- Ties together the upper ends of two blade pivot bolts on a drone's propeller hub.
- Pivots: M8 bolts 72 mm apart, each through a 12 mm steel bush. The bushes' top faces are level and carry this part.
- Each blade pulls outward with 3.3 kN at 3,600 rpm; half goes through the upper end.
- A disc spring round each bush, 12.2 mm bore and 25 mm outside, pushes up with 510 N at its inner edge.
- Four screw heads on the hub lie 1.6 mm below the bushes' top faces, between the pivots.
- Outdoors, wet with spray.
- 1,800 needed each year.

The pulls of the two blades oppose each other, so a flat link between the bolts is enough. It must be flat underneath, with only 1.6 mm above the screw heads. A laser cuts the outline from 4 mm 7075-T6 plate, and the holes are drilled. The link is then anodised, because bare 7075 pits in the spray, most of all against the steel bushes.

The link is 24 mm wide with round ends, 96 mm long overall. Beside a hole 15.8 x 4 mm of metal remains, and 1,650 N puts 26 MPa on it. The bolt bears on the hole's edge with about 52 MPa. Both leave a wide margin for the fatigue of every start and stop.

The holes are 8.2 mm, closer than a usual clearance hole, because these bolts carry shear. The width also covers the spring's inner edge all round, so the spring has a full seat.

CAD program (build123d, mm):

```python
"""Hub strap."""

from build123d import *

CLOSE = {4: 4.2, 8: 8.2}  # drilled, for bolts that carry shear
BLADE_PIVOT = 36
STRAP_W, STRAP_T = 24, 4
Z = Vector(0, 0, 1)


def rod(at, way, d, length):
    return Solid.make_cylinder(d / 2, length, Plane(origin=at, z_dir=way))


def hole(at, way, d, depth, **more):
    """A drilled hole: where it starts, which way it runs, its diameter and its depth."""
    return {"at": tuple(at), "along": tuple(way), "d": d, "depth": depth, **more}


def drilled(holes):
    """What a list of holes takes away; threads are plain, at the major diameter."""
    tools = []
    for h in holes:
        at, way = Vector(h["at"]), Vector(h["along"])
        tools.append(rod(at, way, h.get("tap", h.get("ream", h["d"])), h.get("tap_depth", h["depth"])))
        if h.get("blind"):
            point = Solid.make_cone(h["d"] / 2, 0, 0.3 * h["d"], Plane(origin=at + way * h["depth"], z_dir=way))
            tools[-1] = tools[-1].fuse(rod(at, way, h["d"], h["depth"]), point)
    return tools


def strap_holes():
    return [hole((s * BLADE_PIVOT, 0, STRAP_T), -Z, CLOSE[8], STRAP_T) for s in (1, -1)]


with BuildPart() as part:
    with BuildSketch():
        SlotCenterToCenter(2 * BLADE_PIVOT, STRAP_W)
    extrude(amount=STRAP_T)
    add(drilled(strap_holes()), mode=Mode.SUBTRACT)

result = part.part
```
